This is the lower of two plates that join the four arms of a 10 kg quadcopter and carry its power unit. Ten are needed a year, for outdoor use.

Positions are from the plate's centre, x to the right, y to the rear.

- Arms at 45° to the axes. M3 bolts pass 76 and 128 mm out along each arm, 17 mm to each side of it. The other plate lies 38 mm above.
- Each arm brings up to 21 N·m of upward bending.
- The power unit hangs from M4 screws at (±36, ±91): 100 N in all in a hard landing.
- Four speed controllers, 66 × 38 mm, lie on the x and y axes at radius 97, long side radial. Each has two M3 screws 54 mm apart, and needs air from below.
- A circuit board stands on four pressed-in standoffs, 60 × 60 mm apart, which need 4.2 mm holes.
- A receiver, 32 × 22 mm, is taped on at (108, −45).
- Leads and hose pass in 20 mm grommets at (±48, −113) and (55, 110).

Everything here is a position in one plane, so I cut the plate from 1.5 mm 6061-T6 on the laser. A disc of 280 mm leaves about 9 mm of sheet outside the outermost bolt holes.

The two plates share an arm's bending as a couple: 21 N·m over 39.5 mm between their middles is about 532 N. Even 40 mm of sheet bears that at 8.9 MPa, so there is metal to spare for windows.

- 40 × 28 mm windows let air reach the controllers.
- 36 × 30 mm windows lie between the bolt pairs of each arm.
- Three more lighten the sides; the fourth corner stays whole for the receiver.
- A 64 mm hole opens the middle under the circuit board.

A fourth 20 mm hole lies at (−55, 110). The outline and larger windows have a 0.3 mm edge break on both faces, brushed on because the sheet is too thin to tumble. Black anodising follows.

The part in CadQuery (millimetres):

```python
"""Bottom plate."""

from math import cos, radians, sin, sqrt
import cadquery as cq

M3_CLEAR = 3.4
STANDOFF_HOLE = 4.2
SHEET = 1.5
EDGE_BREAK = 0.3  # brushed on all round, but for the small holes
ARM_ANGLES = (225, 135, 45, 315)
CLAMP_PITCH = 34
ROOT_CLAMPS = (76, 128)
ROOT_WINDOW = (36, 30)
ROOT_R = sum(ROOT_CLAMPS) / 2
PLATE_D = 280
SPOKE_W, WINDOW_R = 52, 4
CENTRE_HOLE = 44
HANGER_X, HANGER_OUT, HANGER_HOLE = 36, 13, 4.8
GROMMET_AT = (48, 113)
REAR_GROMMET = (55, 110)
GROMMET_HOLE = 20
FLOOR_WINDOW = (70, 128)  # beside the left and right controllers
ESC_R, ESC_SIZE, ESC_PITCH = 97, (66, 38, 19), 54
END_L = 188
STACK_Y = 16
CARRIER_OUT = END_L / 2 - STACK_Y
BUS_HOLES = (60, 60)
SIDES = (-1, 1)


def corners(x, y, about=(0, 0)):
    """Four places, x and y to each side of a middle."""
    return [(about[0] + i * x, about[1] + k * y) for i in SIDES for k in SIDES]


def polar(r, angle, side=0):
    """The place r out along that angle, and side to the left of it."""
    c, s = cos(radians(angle)), sin(radians(angle))
    return (r * c - side * s, r * s + side * c)


CLAMP_BOLTS = [polar(r, a, s * CLAMP_PITCH / 2) for a in ARM_ANGLES for r in ROOT_CLAMPS for s in SIDES]
HANGER_BOLTS = corners(HANGER_X, CARRIER_OUT + HANGER_OUT)
ESC_ANGLES = [a - 45 for a in ARM_ANGLES]
ESC_BOLTS = [polar(ESC_R + s * ESC_PITCH / 2, a) for a in ESC_ANGLES for s in SIDES]
BUS_BOLTS = corners(BUS_HOLES[0] / 2, BUS_HOLES[1] / 2)
GROMMETS = [(s * x, k * y) for k, (x, y) in zip(SIDES, (GROMMET_AT, REAR_GROMMET)) for s in SIDES]


def floor_window():
    """The window between the right controller and the arm at 45 degrees."""
    low = ESC_SIZE[1] / 2
    spoke = SPOKE_W / sqrt(2)  # the spoke's edge runs along y = x - spoke
    wedge = (
        cq.Workplane("XY")
        .polyline([(low + spoke, low), (PLATE_D, low), (PLATE_D, PLATE_D - spoke)])
        .close()
        .extrude(SHEET)
    )
    return (
        cq.Workplane("XY")
        .circle(FLOOR_WINDOW[1])
        .circle(FLOOR_WINDOW[0])
        .extrude(SHEET)
        .intersect(wedge)
        .edges("|Z")
        .fillet(WINDOW_R)
    )


def rounded_windows(r, start, length, width):
    """Four rounded windows around the middle."""
    return (
        cq.Workplane("XY")
        .polarArray(r, start, 360, 4)
        .rect(length, width)
        .extrude(SHEET)
        .edges("|Z")
        .fillet(WINDOW_R)
    )


window = floor_window()

plate = (
    cq.Workplane("XY")
    .circle(PLATE_D / 2)
    .circle(CENTRE_HOLE / 2 + 10)
    .extrude(SHEET)
    # the fourth corner carries the receiver
    .cut(window)
    .cut(window.mirror("YZ"))
    .cut(window.rotate((0, 0, 0), (0, 0, 1), 180))
    # lightening
    .cut(rounded_windows(ROOT_R, ARM_ANGLES[2], *ROOT_WINDOW))
    # cooling air for the controllers
    .cut(rounded_windows(ESC_R, 0, ESC_PITCH - 14, ESC_SIZE[1] - 10))
    .faces(">Z")
    .workplane(origin=(0, 0, 0))
    .pushPoints(GROMMETS)
    .hole(GROMMET_HOLE)
)

plate = plate.faces("|Z").edges().chamfer(EDGE_BREAK)

result = (
    plate.faces(">Z")
    .workplane(origin=(0, 0, 0))
    .pushPoints(CLAMP_BOLTS + ESC_BOLTS)
    .hole(M3_CLEAR)
    .faces(">Z")
    .workplane(origin=(0, 0, 0))
    .pushPoints(HANGER_BOLTS)
    .hole(HANGER_HOLE)
    .faces(">Z")
    .workplane(origin=(0, 0, 0))
    .pushPoints(BUS_BOLTS)
    .hole(STANDOFF_HOLE)
)
```
